Pupils join robot modules by hand at round faces. Design the face that is held in a module's shell. Datum: the face at z = 0, outward is +z.

- Mates with a copy of itself, turned over, in four positions 90 degrees apart, and must not twist or slide once joined.
- Eight magnets, 6 x 3 mm, on a 52 mm circle, 17 degrees to each side of the four diagonals. North poles look outward on one side of each diagonal and south poles on the other, the same way round on every face. They pull 26 N in all and must never come out at the front.
- A retaining ring, 59 mm across, closes them from behind at z = -12 to -14. Its 2.2 mm screws lie on a 34 mm circle, on the diagonals, and it bears at z = -10.8.
- The split shell has a 63.6 mm opening and, behind it, a groove from z = -11.75 to -14.35 with two opposite keys, 2.7 mm wide, reaching in to 32.4 mm radius. In one place of the six, two opposite lugs and four keys at 45 degrees to them do this instead.
- Bending across the joint: 0.68 N m.
- 30,000 a year.

A face that mates with its own copy needs a tooth and a pocket side by side, four times round. Each tooth is 9 mm high outside and 4.5 mm inside; the pockets are 10 and 5 mm deep, so the flat faces meet before the teeth bottom. Flanks lean 2.5 degrees, which guides the teeth in and lets the part leave its mould. Joined, they have 0.2 mm of play at each side.

It is moulded in ABS. The teeth are hollow with walls of 1.4 to 2 mm, and the face is 2 mm thick, to avoid sink marks. The magnets lie in blind wells under 1 mm of skin: thin enough for the pull, with no opening at the front.

Four bosses behind carry the ring and its screws. A 2 mm flange, 67 mm across, sits in the shell's groove and takes pull and bending. It has eight notches, 45 degrees apart, so that one part suits both ways of keying and can go in at any quarter turn. They also let it in an eighth turn out, which would join the modules askew: as the shell is closed, the pockets must line up with the four gaps in the shell's rim.

The part in build123d (millimetres):

```python
"""Fixed coupling."""

import math
from build123d import *

DRAFT = 0.6  # degrees, on bosses, wells and screw holes; the flanks have TOOTH_LEAN
ST22 = (2.2, 4.2, 1.8, 1.7, 2.4)
PILOT_DEPTH = 14
ARMS = 4
PLATE_R, CONE_R = 31.5, 34.4
COUPLING_H, COUPLING_WALL = 14, 2
INSIDE = COUPLING_H - COUPLING_WALL  # depth of the retainer's seat
TOOTH_W, TOOTH_H, STEP_H = 6.5, 9, 4.5
TOOTH_IN, STEP_R = 8.5, 20.3
TOOTH_LEAN = 2.5
TOOTH_WALL = 1.7
FLANK_PLAY = 0.1
POCKET_H, POCKET_STEP_H = 10, 5
RELIEF_FROM, RELIEF_R, RELIEF_H = 12, 30, 2
FLANGE_R, KEY_R, KEY_W = 33.5, 32.1, 3
SCREW_R = 17
BOSS_R = 2.2
MAGNET_D = 6
MAGNET_SKIN = 1
MAGNET_PLAY = 0.1
MAGNET_R, MAGNET_SPREAD, MAGNET_WELL = 26, 17, 5.5
MAGNET_ANGLES = [45 + 90 * arm + side * MAGNET_SPREAD for arm in range(ARMS) for side in (-1, 1)]
RETAINER_FLOOR = 1.2
BOSS_DEPTH = INSIDE - RETAINER_FLOOR
TOP = (Align.CENTER, Align.CENTER, Align.MAX)


def tan(degrees):
    return math.tan(math.radians(degrees))


def polar(r, degrees):
    return r * math.cos(math.radians(degrees)), r * math.sin(math.radians(degrees))


def outline(points):
    """A flat shape through these corners, whichever way round they run."""
    area = sum(a[0] * b[1] - a[1] * b[0] for a, b in zip(points, [*points[1:], points[0]]))
    with BuildSketch() as shape:
        Polygon(*(points if area > 0 else points[::-1]), align=None)
    return shape.sketch


def turned(points):
    """A body of revolution about z through the corners (r, z)."""
    with BuildPart() as body:
        with BuildSketch(Plane.XZ):
            add(outline(points))
        revolve(axis=Axis.Z)
    return body.part


def post(r, z0, z1, lean=DRAFT):
    """A round pin or hole with draft: radius r at z0, wider at z1."""
    return turned([(0, z0), (r, z0), (r + abs(z1 - z0) * tan(lean), z1), (0, z1)])


def block(x0, x1, y0, y1, z0, z1):
    return Solid.make_box(abs(x1 - x0), abs(y1 - y0), abs(z1 - z0), Plane((min(x0, x1), min(y0, y1), min(z0, z1))))


def drafted(sketch, z0, z1, lean=DRAFT):
    """The sketch at z0, drawn out to z1; its sides lean in on the way."""
    with BuildPart() as body:
        with BuildSketch(Plane.XY.offset(z0)):
            add(sketch)
        extrude(amount=z1 - z0)
        draft(body.faces() - body.faces().filter_by(Plane.XY), Plane((0, 0, z0), z_dir=(0, 0, z1 - z0)), lean)
    return body.part


def prism(plane, points, start, end):
    """The outline on that plane, drawn out along its normal from start to end."""
    with BuildPart() as body:
        with BuildSketch(plane.offset(start)):
            add(outline(points))
        extrude(amount=end - start)
    return body.part


def stepped(inner, step, low, high, y0, y1, lean0, lean1, outer=40):
    """A tooth or pocket along +x: low from inner to step and high beyond, between flanks at y0 and y1 that lean by lean0 and lean1 a mm of height."""
    way, slope = math.copysign(1, high), tan(TOOTH_LEAN)
    root = -way * 3
    side = [(inner - 3 * slope, root), (inner + abs(low) * slope, low), (step, low), (step + abs(high - low) * slope, high), (outer, high), (outer, root)]
    ends = [(y0 + lean0 * z, z) for z in (root * 2, high + way)] + [(y1 + lean1 * z, z) for z in (high + way, root * 2)]
    with BuildPart() as body:
        add(prism(Plane.XZ, side, -15, 15))
        add(prism(Plane.YZ, ends, 0, outer + 1), mode=Mode.INTERSECT)
    return body.part


def pilot(screw, depth=PILOT_DEPTH):
    """A cored hole from z = 0 up, with a lead-in."""
    r = screw[3] / 2
    return turned([(0, -0.5), (r + 0.3, -0.5), (r + 0.3, 0), (r + 0.04, 0.4), (r + 0.04 - depth * tan(DRAFT), depth), (0, depth)])


back_r = PLATE_R + 0.15
flange = True
relief = False

lean, wall = tan(TOOTH_LEAN), TOOTH_WALL
flare = (back_r - PLATE_R) / COUPLING_H
tip_r = PLATE_R - TOOTH_H * (CONE_R - PLATE_R) / COUPLING_H
tooth = stepped(TOOTH_IN, STEP_R, STEP_H, TOOTH_H, -TOOTH_W, -FLANK_PLAY, lean, -lean)
tooth_core = stepped(TOOTH_IN + wall, STEP_R + wall, STEP_H - wall, TOOTH_H - wall, wall - TOOTH_W, -FLANK_PLAY - wall, lean, -lean / 5)
pocket = stepped(TOOTH_IN - 2 * FLANK_PLAY, STEP_R - 3 * FLANK_PLAY, -POCKET_STEP_H, -POCKET_H, -FLANK_PLAY, TOOTH_W + 2 * FLANK_PLAY, -lean, lean)
pocket_wall = stepped(TOOTH_IN - wall, STEP_R - wall - 0.3, -POCKET_STEP_H - wall, -INSIDE, -FLANK_PLAY - wall, TOOTH_W + wall + 0.2, -lean / 5, lean)
envelope = [(0, TOOTH_H + 1), (tip_r - 0.2, TOOTH_H + 1), (PLATE_R, 0), (back_r, -COUPLING_H), (0, -COUPLING_H)]
skirt = [(back_r - COUPLING_WALL + 0.1, -COUPLING_H - 1), (PLATE_R - COUPLING_WALL + 0.1 + 3.6 * flare, -3.6)]
shoulder = [(RELIEF_R - 1.6, -3.4), (RELIEF_R - 1.7, 0)] if relief else [(PLATE_R - COUPLING_WALL, 0)]
with BuildSketch() as magnet_boss:
    SlotCenterToCenter(6, MAGNET_D + 2.7)
with BuildPart() as room:
    with Locations((0, 0, -COUPLING_WALL)):
        Cylinder(40, COUPLING_H, align=TOP)
    with PolarLocations(0, ARMS):
        add(tooth_core)
        add(pocket_wall, mode=Mode.SUBTRACT)
    add(turned([(0, -COUPLING_H - 1), *skirt, *shoulder, (tip_r - COUPLING_WALL, TOOTH_H), (0, TOOTH_H)]), rotation=(0, 0, 45), mode=Mode.INTERSECT)
    with Locations(*[Rot(0, 0, angle) * Pos(MAGNET_R + 3, 0) for angle in MAGNET_ANGLES]):
        add(drafted(magnet_boss.sketch, -1, -MAGNET_WELL), mode=Mode.SUBTRACT)
    with PolarLocations(SCREW_R, ARMS, 45):
        add(post(BOSS_R, -BOSS_DEPTH, -1), mode=Mode.SUBTRACT)
with BuildPart() as part:
    Cylinder(40, COUPLING_H, align=TOP)
    with PolarLocations(0, ARMS):
        add(tooth)
        add(pocket & block(0, 50, -10, 10, -COUPLING_H, 0), mode=Mode.SUBTRACT)
    add(turned(envelope), rotation=(0, 0, 45), mode=Mode.INTERSECT)
    chamfer(part.faces().filter_by(Plane.XY).group_by(Axis.Z)[-1].edges(), 0.4)
    if flange:
        add(turned([(PLATE_R - 1, -INSIDE), (FLANGE_R, -INSIDE), (FLANGE_R, -COUPLING_H), (PLATE_R - 1, -COUPLING_H)]))
        with PolarLocations(KEY_R + 2, 2 * ARMS):
            with Locations((0, 0, -INSIDE)):
                Box(4, KEY_W, 6, mode=Mode.SUBTRACT)
    if relief:
        with BuildSketch():
            with PolarLocations(0, ARMS):
                add(outline([(RELIEF_FROM, RELIEF_FROM), (40, RELIEF_FROM), (40, 40), (RELIEF_FROM, 40)]))
            Circle(RELIEF_R, mode=Mode.SUBTRACT)
        extrude(amount=-RELIEF_H, mode=Mode.SUBTRACT)
    add(room.part, mode=Mode.SUBTRACT)
    with Locations(*[(*polar(MAGNET_R, angle), -MAGNET_SKIN) for angle in MAGNET_ANGLES]):
        add(post(MAGNET_D / 2 + MAGNET_PLAY, 0, -MAGNET_WELL), mode=Mode.SUBTRACT)
    with PolarLocations(SCREW_R, ARMS, 45):
        with Locations((0, 0, -BOSS_DEPTH)):
            add(pilot(ST22, BOSS_DEPTH - COUPLING_WALL), mode=Mode.SUBTRACT)

result = part.part
```
